A toy quadcopter stands and lands on four thin carbon legs, which need a foot each.
- The leg is a plain round rod, 1.8 mm in diameter, cut square. The foot's datum is the rod's end.
- It stands on hard tables, with the rod 25.5° from upright, and carries about 0.13 N at rest and 8.4 N across the rod on landing.
- For packing, the foot slides down smooth plastic walls and into a slot about 6 mm wide. It must not catch on edges.
- It may reach at most 4 mm beyond the rod's end.
- A child must not pull it off easily. It is fitted by hand without adhesive.
- The yearly need is 400,000.

A cut carbon rod is hard and sharp-edged, so the foot is a soft closed sleeve, injection moulded in TPE. It grips by stretch: the bore is 1.6 mm on a 1.8 mm rod, over 16.6 mm, which gives about 94 mm² of contact without glue. The pull-off force is still to be tested. A short flare at the mouth starts it on the rod.

The outside grows from 3.1 mm at the rod's end to 3.4 mm at the mouth, which leaves ample room in a 6 mm slot. The taper also lets the foot leave the cavity, and it is then stripped off its core pin.

The nose is a half ellipse 2.6 mm long. It has no edge to catch on the way into the slot, stands equally well at any turn round the rod, and puts rubber between rod and table. The gate is at its tip.

The part in build123d (millimetres):

```python
"""Foot."""

from build123d import *

ROD_D, FOOT_D, FOOT_TIP_D, FOOT_L, FOOT_NOSE, FOOT_GRIP = 1.8, 3.4, 3.1, 17, 2.6, 0.2

r = FOOT_TIP_D / 2
with BuildPart() as foot:
    with BuildSketch(Plane.XZ):
        with BuildLine():
            EllipticalCenterArc((0, 0), FOOT_NOSE, r, 0, arc_size=90, rotation=-90)
            Polyline((r, 0), (FOOT_D / 2, FOOT_L), (ROD_D / 2 + 0.2, FOOT_L), ((ROD_D - FOOT_GRIP) / 2, FOOT_L - 0.4), ((ROD_D - FOOT_GRIP) / 2, 0), (0, 0), (0, -FOOT_NOSE))
        make_face()
    revolve(axis=Axis.Z)

result = foot.part
```
